We need the magnet body of a spring-applied brake for a robot joint. Its coil pulls a flat armature off the brake disc, against the springs. Zero is the carrier face it is screwed to; plus is forwards, and angles start at the right, seen from the rear.

The carrier's 29.98 mm boss runs through the middle. The closed armature, 52 mm across with a 30.6 mm bore, lies at 5.15 and must stop at 5.0 when pulled. The coil is 34.4 x 41.1 x 3.5 mm, 250 turns at 1 A; its two leads leave upwards, 8.2 and 9.6 mm left of the axis. Four springs, 3.5 mm across, give 18.5 N each at a length of 5.15. Three M2 screws pass from the carrier to the parts in front, on a 46.8 mm circle at 30, 150 and 270 degrees.

The housing's bore is 53 mm, and leads, the coil's among them, cross 23.4 mm above the axis. 2,000 a year, dry, warm.

The body must carry flux, so it is mild steel, turned from tube and zinc plated against rust.

It is 5 mm thick, which puts the pole face where the armature has to stop. A groove from 34 to 41.5 mm, 3.7 mm deep, takes the coil with 0.2 mm of potting round it. That leaves a 1.3 mm floor, whose section at the inner pole is π x 34 x 1.3 = 139 mm². It runs near saturation at full current and limits the pull. I estimate 155 N against 74 N of springs, to be tested.

The springs stand in 3.7 mm holes right through the body and bear on the carrier. Their working length then equals the body plus the gap, with no pocket depth to hold. They sit evenly on the screws' 46.8 mm circle, outside the coil, so the push is centred.

A 4 mm slot leads the coil's wires out at the top. There the rim is cut to a flat 23 mm above the axis, which lets these and the motor's leads pass.

The part in CadQuery (millimetres):

```python
"""Brake body. Here z = 0 is the pole face, and +z runs rearwards to the carrier face at z = 5."""

import math
import cadquery as cq

EDGE = 0.2  # broken edge
LEAD_IN = 0.3  # chamfer of pilots and seats
CLEARANCE = {1.6: 1.8, 2: 2.2, 2.5: 2.7, 3: 3.2, 4: 4.3}  # ISO 273 fine, M1.6 medium


def spaced(count, first=0):
    return [first + k * 360 / count for k in range(count)]


def polar(diameter, angles):
    return [(diameter / 2 * math.cos(math.radians(a)), diameter / 2 * math.sin(math.radians(a))) for a in angles]


CARRIER_BOSS_D = 30
BRAKE_D, BRAKE_H, BRAKE_FLAT_Y = 52, 5, 23
COIL_INSIDE_D = 34
COIL_OUTSIDE_D = 41.5
COIL_DEPTH = 3.7
COIL_SLOT_X, COIL_SLOT_W = -8.9, 4
BRAKE_PCD, POST_ANGLES = 46.8, spaced(3, 30)
SPRING_XY = polar(BRAKE_PCD, spaced(4, 45))
BRAKE_SCREW_XY = polar(BRAKE_PCD, POST_ANGLES)
SPRING_HOLE = 3.7

body = (
    cq.Workplane("XY")
    .circle(BRAKE_D / 2)
    .circle(CARRIER_BOSS_D / 2)
    .extrude(BRAKE_H)
    .faces("<Z")
    .edges()
    .chamfer(EDGE)
    .faces(">Z")
    .edges(cq.selectors.RadiusNthSelector(1))
    .chamfer(EDGE)
    .faces(">Z")
    .edges(cq.selectors.RadiusNthSelector(0))
    .chamfer(LEAD_IN)
)

# the leads pass over this flat
body = body.cut(
    cq.Workplane("XY")
    .box(BRAKE_D, BRAKE_D, BRAKE_H, centered=(True, False, False))
    .translate((0, BRAKE_FLAT_Y, 0))
)

# coil groove, and the slot for the coil's leads
slot = (
    cq.Workplane("XY")
    .center(COIL_SLOT_X, BRAKE_D / 4)
    .rect(COIL_SLOT_W, BRAKE_D / 2)
    .extrude(COIL_DEPTH)
)
groove = (
    cq.Workplane("XY")
    .circle(COIL_OUTSIDE_D / 2)
    .extrude(COIL_DEPTH)
    .union(slot)
    .cut(cq.Workplane("XY").circle(COIL_INSIDE_D / 2).extrude(COIL_DEPTH))
)
body = body.cut(groove)

body = (
    body.copyWorkplane(cq.Workplane("XY", origin=(0, 0, BRAKE_H)))
    .pushPoints(SPRING_XY)
    .hole(SPRING_HOLE)
    .pushPoints(BRAKE_SCREW_XY)
    .hole(CLEARANCE[2])
)

result = body
```
